- What it is: the short level root of a detachable port wing panel, between the field joint and the wing's upward bend.
- Datum: leading edge on the flat underside, at the joint; x aft, y outboard, z up.
- Section: Clark Y, chord 280 mm, to match both neighbours.
- At y 70 the next shell rises by 5°. It brings a 5 mm peg, 6 mm long, at x 176, z 10.
- Bonded in: an 18 mm spar tube at x 97, z 15.5; a 5 mm dowel at x 190, z 9, 15 mm deep; a 9 × 6 mm tongue at x 80, underside z 6, 47 mm deep, with an M4 thread at y 39 for a screw from below; a 12 × 6 mm plug at x 125, z 12.
- Loads: the spar takes the lift; this part passes on 3 N m of twist about the spar.
- Outdoors, −10 to +40 °C. Sixty a year.

Twist is the real load here, because a round spar can't carry it across the joint. The dowel sits 93 mm behind the spar and takes 3 / 0.093 = 32 N. Over 5 × 15 mm of nylon that is 0.4 MPa, so a plain boss is enough.

The part is sintered in nylon: its bosses, pockets and 0.8 mm skin come out as one piece, already in line with each other.

A 1.5 mm rib with a single window, ahead of the tongue, faces the joint. The outer end is cut at 2.5°, half the bend, so that both shells meet on one plane. Its rib is 2.4 mm thick at the underside and about 1 mm at the top, which gives the adhesive a face. The tongue's pocket has 0.1 mm for glue at each flank and 0.2 mm above; the tongue rests on its floor. The M4 screw's head is sunk 2.5 mm. The peg's hole has 0.2 mm of play and sets the shells in line while the glue cures.

The part in FreeCAD (millimetres):

```python
"""Panel root left. The origin is at the bend, and y runs inboard to the joint at y 70."""

import math
import FreeCAD as App
import Part
from FreeCAD import Vector

GLUE, PLAY = 0.1, 0.2  # bond line and printed clearance, a side
CLEAR = {1.6: 1.8, 2: 2.2, 2.5: 2.8, 3: 3.4, 4: 4.5, 5: 5.5}
FOIL = [(96, 1.35, 0), (90, 2.85, 0), (80, 5.25, 0), (70, 7.35, 0), (60, 9.15, 0), (50, 10.5, 0), (40, 11.4, 0), (30, 11.7, 0), (20, 11.35, 0),
        (15, 10.7, 0.12), (10, 9.6, 0.42), (5, 7.9, 0.93), (2.5, 6.5, 1.47), (1.25, 5.55, 1.93)]
FOIL_NOSE, FOIL_FLAT, EDGE = 3.5, 20, 1
DIHEDRAL = 5
CHORD = 280
JOINT_Y = 340
BEND_Y = 410
SKIN = 0.8
STRINGER = 7
PANEL_STRINGERS = range(40, 146, 35)
LOW_STRINGER, LOW_STRINGERS = 4, range(52, 188, 45)
SPAR_X = 97
SPAR_Z = 15.5
JOINER = (18, 1.2)
LOCK_X = 80
STUB_LOCK = 379
LOCK_SEAT = 2.5
TONGUE, TONGUE_Y, TONGUE_Z = (9, 6), (310, 387), 6  # width, thickness; from, to; underside
PEG = (0.63, 10, 5, 6)  # clocks each bonded seam: share of the chord, height, diameter, length
DOWEL, WING_PLUG = (190, 9, 5, 30), (125, 12)
PLUG = (12, 6, 8)
AFT = Vector(1, 0, 0)
ABOVE = Vector(0, 0, 1)
INBOARD = Vector(0, 1, 0)
OUTBOARD = Vector(0, -1, 0)
FAR = 2000


def barrel(d, z0, z1, at, way):
    """A boss or pin along way, from z0 to z1 as measured from at."""
    return Part.makeCylinder(d / 2, z1 - z0, at + way * z0, way)


def block(x, y, z):
    """A block between three pairs of sizes; a single size is a width about the middle."""
    spans = [v if isinstance(v, tuple) else (-v / 2, v / 2) for v in (x, y, z)]
    return Part.makeBox(*[b - a for a, b in spans], Vector(*[a for a, b in spans]))


def about(middle, width):
    return (middle - width / 2, middle + width / 2)


def curve_inside(points, marks, wall):
    """The points of an outline that runs anticlockwise in x and y, moved in by wall."""
    if not wall:
        return points
    curve = Part.BSplineCurve()
    curve.interpolate(Points=points, Parameters=marks)
    edge = curve.toShape()
    moved = []
    for p, mark in zip(points, marks):
        t = edge.tangentAt(mark)
        moved.append(p + Vector(-t.y, t.x, 0) * wall)
    return moved


def wing_section(y, wall=0):
    """The aerofoil across the span at y."""
    rows = [(x, top) for x, top, _ in FOIL] + [(0, FOIL_NOSE)] + [(x, low) for x, _, low in FOIL[::-1] if x <= FOIL_FLAT]
    points = [Vector(CHORD, EDGE, 0)]
    marks = [0.0]
    for k, (x, z) in enumerate(rows):
        least = EDGE + 1.2 + (100 - x) / 10 if k < len(FOIL) and x > 80 else 0
        points.append(Vector(CHORD * x / 100, max(CHORD * z / 100, least), 0))
        marks.append(10 + math.sqrt(x) * (-1 if k < len(FOIL) else 1))
    points, first = curve_inside(points, marks, wall), int(wall > 0)
    points = [Vector(p.x, y, p.y) for p in points[first:-1]] + [Vector(points[-1].x, y, wall)]
    heel = Vector(points[0].x, y, wall)
    curve = Part.BSplineCurve()
    curve.interpolate(Points=points, Parameters=marks[first:])
    return Part.Wire([curve.toShape(), Part.makeLine(points[-1], heel), Part.makeLine(heel, points[0])])


SPAR_AXIS = Vector(SPAR_X, 0, SPAR_Z)


def wing_body(y0, y1, wall=0):
    return Part.makeLoft([wing_section(y, wall) for y in (y0, y1)], True, True)


def slot(x0, x1, z, high, y0, y1):
    """A round-ended window through y0 to y1."""
    r = high / 2
    a, b = x0 + r, x1 - r
    outline = Part.Wire([
        Part.LineSegment(Vector(a, y0, z - r), Vector(b, y0, z - r)).toShape(),
        Part.Arc(Vector(b, y0, z - r), Vector(x1, y0, z), Vector(b, y0, z + r)).toShape(),
        Part.LineSegment(Vector(b, y0, z + r), Vector(a, y0, z + r)).toShape(),
        Part.Arc(Vector(a, y0, z + r), Vector(x0, y0, z), Vector(a, y0, z - r)).toShape(),
    ])
    return Part.Face(outline).extrude(Vector(0, y1 - y0, 0))


def rib(y0, y1, chord, closed=False):
    """A lightened rib"""
    web = block((-5, CHORD + 5), (y0, y1), (-5, 45))
    for x0, x1, z, high in [(0.07 * chord, LOCK_X - 10, 0.056 * chord, 0.055 * chord), (SPAR_X + 18, 0.61 * chord, 0.046 * chord, 0.058 * chord), (0.65 * chord, 0.8 * chord, 0.028 * chord, 0.028 * chord)][:1 if closed else 3]:
        web = web.cut(slot(x0, x1, z, high, y0 - 1, y1 + 1))
    return web


def stringers(places, y0, y1):
    """Webs along the span, under the top skin and on the bottom one"""
    def top(x):
        (x1, z1, _), (x0, z0, _) = next((a, b) for a, b in zip(FOIL, FOIL[1:]) if b[0] <= 100 * x / CHORD)
        return CHORD * (z0 + (z1 - z0) * (100 * x / CHORD - x0) / (x1 - x0)) / 100

    webs = [block(about(x, SKIN), (y0, y1), (top(x) - STRINGER, 45)) for x in places]
    return webs + [block(about(x, SKIN), (y0, y1), (-5, LOW_STRINGER)) for x in LOW_STRINGERS]


def tongue_pocket(y0, y1, grown, high=None):
    return block(about(LOCK_X, TONGUE[0] + 2 * grown), (y0, y1), high or (TONGUE_Z, TONGUE_Z + TONGUE[1] + 2 * grown))


def mitre():
    """All that lies beyond the plane which halves the dihedral's bend."""
    return block(FAR, (-50, 0), 200).rotated(Vector(0, 0, 0), AFT, -DIHEDRAL / 2)


def plug_pocket(y0, y1, grown=GLUE):
    return block(about(WING_PLUG[0], PLUG[0] + 2 * grown), (y0, y1), about(WING_PLUG[1], PLUG[1] + 2 * grown))


def make_panel_root_left():
    """The level root of the outer panel, from the field joint to the bend; y is measured from the bend."""
    root = BEND_Y - JOINT_Y
    bend = App.Rotation(AFT, -DIHEDRAL)
    peg, peg_way = bend.multVec(Vector(PEG[0] * CHORD, 0, PEG[1])), bend.multVec(OUTBOARD)
    dowel = Vector(DOWEL[0], root, DOWEL[1])
    lock = Vector(LOCK_X, BEND_Y - STUB_LOCK, 0)

    inside = rib(root - 1.5, root + 3, CHORD, closed=True).multiFuse([
        rib(-5, 2.4, CHORD),
        *stringers(PANEL_STRINGERS, 0, root),
        barrel(JOINER[0] + 2.6, -5, root + 3, SPAR_AXIS, INBOARD),
        tongue_pocket(BEND_Y - TONGUE_Y[1] - 2, root, 1.8, (-1, SPAR_Z)),
        barrel(DOWEL[2] + 4, -1, DOWEL[3] / 2 + 1.5, dowel, OUTBOARD),
        barrel(PEG[2] + 4, -PEG[3], 3, peg, peg_way),
        plug_pocket(root - 8, root + 1, 1.3),
    ]).removeSplitter()

    holes = barrel(JOINER[0] + 0.3, -9, root + 9, SPAR_AXIS, INBOARD).multiFuse([
        tongue_pocket(BEND_Y - TONGUE_Y[1] - 3, root + 1, GLUE),
        barrel(CLEAR[4], 0, SPAR_Z - 1.5, lock, ABOVE),
        barrel(8.2, -1, LOCK_SEAT, lock, ABOVE),
        barrel(DOWEL[2] + GLUE, -1, DOWEL[3] / 2, dowel, OUTBOARD),
        barrel(PEG[2] + PLAY, -PEG[3] - 1, 4, peg, peg_way),
        plug_pocket(root - 9, root + 1),
    ]).removeSplitter()

    stub = wing_body(-2, root)
    stub = stub.cut(wing_body(-3, root + 1, SKIN).cut(inside))
    stub = stub.cut(holes)
    return stub.cut(mitre()).removeSplitter()


result = make_panel_root_left()
Part.show(result)
```
